- Closes the tail of a torch-shaped laser, houses its push switch and carries 30 mA from switch to barrel. The user unscrews it to change the cell.
- Datum: the barrel's 22 mm shoulder, which the cap's rim meets.
- Barrel spigot: 10 mm into the cap, M20 × 0.75. A 1 mm O-ring lies 1.3 to 2.6 mm in, in a groove of 18.7 mm, and wants 20 % squeeze.
- Stack from the tail end: rubber boot with a 16 mm button and a 17.8 mm rim, 2 mm thick, to be squeezed 0.4 mm; washer 1 mm; switch 6.5 mm; board 19 mm across and 1.6 mm thick; threaded ring M20 × 0.75, 3.5 mm thick.
- The switch may carry the boot's squeeze, but not the ring's clamping force.
- Dust, damp cloth, hand grip; 20,000 a year.

The stack sets the length. A 2.4 mm lip holds the boot in, and 1.6 + 1 + 6.5 mm brings the board to a ledge at 11.5 mm. Board and ring end at 16.6 mm; 0.4 mm of air and the 10 mm spigot make 27 mm.

The ledge steps from 18 to 19.2 mm, so the board's rim lands on metal. The ring's force stops there, and the boot is squeezed by a fixed 0.4 mm.

The cap is turned from 6061-T6, bored and threaded from the open end. One M20 × 0.75 thread serves ring and barrel. Beyond it a 20.3 mm sleeve leaves the O-ring 0.8 mm, its 20 %. Anodising insulates, so thread and contact faces are masked.

A diamond knurl between two grooves gives the grip. It is rolled while the bar is solid, because the finished wall is thin: 0.7 mm between thread and groove.

The part in CadQuery (millimetres):

```python
"""Tail cap. Origin: the middle of its tail end; the rim that meets the barrel's shoulder is at z = 27."""

from math import cos, pi, sin
import cadquery as cq

BODY_D = 22
CAP_L = 27
KNURL_PITCH, KNURL_DEPTH = 1.5, 0.25
CAP_LINES = (9, 19)
CAP_GROOVE = (0.7, 0.3)
CAP_MOUTH = 18
CAP_KNURL = CAP_LINES[0] + CAP_GROOVE[0] / 2, CAP_LINES[1] - CAP_GROOVE[0] / 2
TAIL_THREAD = (20, 0.75)
SLEEVE_D = 20.3
CAP_BORE, LEDGE_D, LIP_D, LIP_T, CAP_SLEEVE = 19.2, 18, 16.5, 2.4, 3.5
BOOT_RIM = 2
BOOT_SQUEEZE = 0.4
WASHER_T = 1
SWITCH_SIZE = (12, 8, 6.5)
WASHER_AT = LIP_T + BOOT_RIM - BOOT_SQUEEZE
SWITCH_AT = WASHER_AT + WASHER_T
TAIL_BOARD_AT = SWITCH_AT + SWITCH_SIZE[2]
CAP_TAPPED = TAIL_BOARD_AT + 1.6 * TAIL_THREAD[1]


def turned(outline):
    """A solid of revolution about z, from (diameter, z) corners."""
    return (
        cq.Workplane("XZ")
        .polyline([(d / 2, z) for d, z in outline])
        .close()
        .revolve(360, (0, 0, 0), (0, 1, 0))
    )


def knurl(d, z0, z1):
    """What a diamond knurl takes out of a round band: it leaves rows of pyramids, each row half a tooth on from the last."""
    teeth, rows = round(pi * d / KNURL_PITCH), round(2 * (z1 - z0) / KNURL_PITCH)

    def spot(k, row):
        r = d / 2 - KNURL_DEPTH * ((k + row) % 2 or row in (0, rows))
        return cq.Vector(r * cos(pi * k / teeth), r * sin(pi * k / teeth), z0 + (z1 - z0) * row / rows)

    facets = [[spot(k, row) for k in range(2 * teeth)] for row in (0, rows)]
    for row in range(rows):
        for k in range(2 * teeth):
            a, b = (k, k + 1) if (k + row) % 2 else (k + 1, k)
            facets += [[spot(a, row), spot(b, row + 1), tip] for tip in (spot(b, row), spot(a, row + 1))]
    faces = [cq.Face.makeFromWires(cq.Wire.makePolygon(corners, close=True)) for corners in facets]
    band = cq.Solid.makeSolid(cq.Shell.makeShell(faces))
    return turned([(0, z0), (d + 1, z0), (d + 1, z1), (0, z1)]).cut(cq.Workplane(obj=band))


CAP_OUT = [(BODY_D - 1, 0), (BODY_D, 0.5), (BODY_D, CAP_L - 0.2), (BODY_D - 0.4, CAP_L)]
CAP_IN = [(CAP_MOUTH, 0), (LIP_D, (CAP_MOUTH - LIP_D) / 2), (LIP_D, LIP_T), (LEDGE_D, LIP_T), (LEDGE_D, TAIL_BOARD_AT), (CAP_BORE, TAIL_BOARD_AT),
          (CAP_BORE, CAP_L - CAP_SLEEVE), (SLEEVE_D, CAP_L - CAP_SLEEVE), (SLEEVE_D, CAP_L - 0.5), (SLEEVE_D + 0.4, CAP_L)]

cap = turned(CAP_OUT + CAP_IN[::-1])
for z in CAP_LINES:
    groove = (
        cq.Workplane("XY", origin=(0, 0, z - CAP_GROOVE[0] / 2))
        .circle(BODY_D / 2)
        .circle(BODY_D / 2 - CAP_GROOVE[1])
        .extrude(CAP_GROOVE[0])
    )
    cap = cap.cut(groove)
cap = cap.cut(cq.Workplane("XY", origin=(0, 0, CAP_TAPPED)).circle(TAIL_THREAD[0] / 2).extrude(CAP_L))
cap = cap.cut(knurl(BODY_D, *CAP_KNURL))

result = cap
```
